- This part braces the clevis that joins a car's strut tube to its steering knuckle.
- Datum: the tube's axis, and the clevis's lower edge. The tube is 52 mm across.
- The clevis is 97 mm tall. Its two ears run forward from the tube to 69 mm from the axis, with inner faces 44 mm apart.
- The knuckle's aluminium neck, 37.6 mm wide, stands between the ears and begins 35 mm from the axis. Two M14 bolts cross it 50 mm from the axis, 18 and 70 mm up, and draw the ears shut on it.
- Load: 1.05 kN m bending the ears sideways in hard braking; 350 N m in the plane of the ears at rest.
- It is welded in place, in road spray and salt.
- 100,000 a year.

Braking bends the ears sideways, so the web has to tie them to each other and to the tube. A channel does both. Its back touches the front of the tube and is welded there, and its legs line the clevis's ears.

It is blanked, pierced and bent from 3 mm S355. The legs are 44 mm over the outside, to lie against the ears, and 38 mm inside, which leaves the neck 0.4 mm of play for the bolts to close. With the clevis's own sheet, each bolt then bears on two thicknesses.

The inside bend radius is 6 mm. The bends end 35 mm from the tube's axis, just where the neck begins, so the neck seats on flat metal. The 14.5 mm holes are centred 19 mm from the ends of the legs, whose corners are rounded to 12 mm. Bare steel clamped on the aluminium neck would corrode it in salt, so the tube with its welded brackets, plugged to keep its bore bare for the damper, is first e-coated all over the outside, about 20 µm thick, and the clamped faces keep that coat. Powder on top is masked off these faces, since a thick coat there would creep and loosen the bolts.

CAD program (FreeCAD, mm):

```python
"""Clevis web. Its back is welded to the front of the tube, and braces the clevis's ears from side to side."""

import FreeCAD as App
import Part
from FreeCAD import Vector

TUBE_D = 52
SHEET = 3
NECK_W, CLEVIS_S, CLEVIS_H, EAR_REACH, EAR_CORNER = 38, 13, 97, 69, 12
WAIST_R = 6
BOLT_OUT, BOLTS_S, BOLT_HOLE = 50, (31, 83), 14.5


def eared(section):
    """A channel for the knuckle's neck, with round ears and the holes for the strut bolts."""
    channel = section.extrude(Vector(0, 0, CLEVIS_H))
    corners = [
        e
        for e in channel.Edges
        if abs(e.CenterOfMass.y + EAR_REACH) < 1e-6
        and abs(e.Vertexes[0].Z - e.Vertexes[-1].Z) < 1e-6
    ]
    channel = channel.makeFillet(EAR_CORNER, corners)
    holes = [
        Part.makeCylinder(
            BOLT_HOLE / 2,
            2 * TUBE_D,
            Vector(-TUBE_D, -BOLT_OUT, s - CLEVIS_S),
            Vector(1, 0, 0),
        )
        for s in BOLTS_S
    ]
    return channel.cut(holes)


# inner faces of the channel
x, back = NECK_W / 2, -TUBE_D / 2 - SHEET
outer_r = WAIST_R + SHEET

# centres of the bends
right = Vector(x - WAIST_R, back - WAIST_R, 0)
left = Vector(-x + WAIST_R, back - WAIST_R, 0)
up = Vector(0, 0, 1)

edges = [
    Part.makeLine(Vector(x + SHEET, -EAR_REACH, 0), Vector(x + SHEET, back - WAIST_R, 0)),
    Part.makeCircle(outer_r, right, up, 0, 90),
    Part.makeLine(Vector(x - WAIST_R, back + SHEET, 0), Vector(-x + WAIST_R, back + SHEET, 0)),
    Part.makeCircle(outer_r, left, up, 90, 180),
    Part.makeLine(Vector(-x - SHEET, back - WAIST_R, 0), Vector(-x - SHEET, -EAR_REACH, 0)),
    Part.makeLine(Vector(-x - SHEET, -EAR_REACH, 0), Vector(-x, -EAR_REACH, 0)),
    Part.makeLine(Vector(-x, -EAR_REACH, 0), Vector(-x, back - WAIST_R, 0)),
    Part.makeCircle(WAIST_R, left, up, 90, 180),
    Part.makeLine(Vector(-x + WAIST_R, back, 0), Vector(x - WAIST_R, back, 0)),
    Part.makeCircle(WAIST_R, right, up, 0, 90),
    Part.makeLine(Vector(x, back - WAIST_R, 0), Vector(x, -EAR_REACH, 0)),
    Part.makeLine(Vector(x, -EAR_REACH, 0), Vector(x + SHEET, -EAR_REACH, 0)),
]
section = Part.Face(Part.Wire(edges))

result = eared(section)
Part.show(result)
```
